We need a fixed point for the stay that props open the bottom flap of a floor-standing cabinet. It stands on the cabinet's front foot, a 3 mm steel angle whose flat leg is 55 mm deep.

The stay turns and slides on a shoulder screw: shoulder 7 mm in diameter and 3 mm long, then 7 mm of M5 thread. Its axis runs left to right, 47 mm above the foot's upper face and 10.5 mm in front of the foot's rear edge. The screw goes in from the right, and its shoulder seats on your part. The stay, 2.5 mm thick, moves just to the right of that seat.

Watch the floor anchor. Its M12 bolt stands 24 mm to the left of the seat and 13.5 mm in front of the screw's axis, with a washer 24 mm across.

The propped flap pushes with about 10 N. The cabinet is for indoor plant rooms, and 600 are built a year.

This is a small upright with a thread near its top, so a bent angle does the job: 5 mm S235, laser cut, bent once and tapped. It is welded to the foot and powder coated with the shell, its thread masked.

The load is slight, 10 N x 47 mm = 0.5 N m. What sets the thickness is the M5 thread, which gets six turns in 5 mm and needs no nut on the anchor's side.

The post is 20 mm wide, so its rear edge stays 0.5 mm inside the edge of the foot. It rises 9 mm past the screw's axis, with rounded corners.

Its 25 mm base turns to the right, under the stay. Turned to the left, it would cover part of the anchor hole. As it is, the post's back stands 7 mm clear of the anchor's washer. The screw therefore seats on the inner face of the angle, above the base.

CAD program (build123d, mm):

```python
"""Stay post. Welded on the front foot angle.

Origin: the thread's axis, on the post's left face. y points up and z to the left; the base stands on the foot at y = -47.
"""

from build123d import *

STAY_W = 18
SHOULDER_THREAD = (5, 7)
LUG_T = 5
LUG_TIP_R = 9
STAY_POST_H = 47
STAY_POST_FOOT = 25


def folded(points, t, grown=0):
    """The section of a sheet that lies to the left of a line and is bent at its corners; grown is added all round."""
    line = [Vector(p) for p in points]
    left = [Vector(0, 0, 1).cross(b - a).normalized() * t for a, b in zip(line, line[1:])]
    other = [p + n for p, n in zip(line, [left[0], *((a + b) / (1 + a.dot(b) / t ** 2) for a, b in zip(left, left[1:])), left[-1]])]
    with BuildSketch() as section:
        Polygon(*line, *other[::-1], align=None)
        for k in range(1, len(line) - 1):
            outside, inside = (line[k], other[k]) if left[k - 1].cross(left[k]).Z > 0 else (other[k], line[k])
            fillet(section.vertices().sort_by_distance(outside)[0], 2 * t)
            fillet(section.vertices().sort_by_distance(inside)[0], t)
        if grown:
            offset(amount=grown)
    return section.sketch


width = STAY_W + 2
reach = STAY_POST_H
foot = STAY_POST_FOOT

with BuildPart() as angle:
    extrude(Plane.YZ * folded([(LUG_TIP_R, 0), (-reach, 0), (-reach, -foot)], LUG_T), width / 2, both=True)
    fillet(angle.edges().filter_by(Axis.Z).group_by(Axis.Y)[-1], LUG_TIP_R - 1)
    Hole(SHOULDER_THREAD[0] / 2)

result = angle.part
```
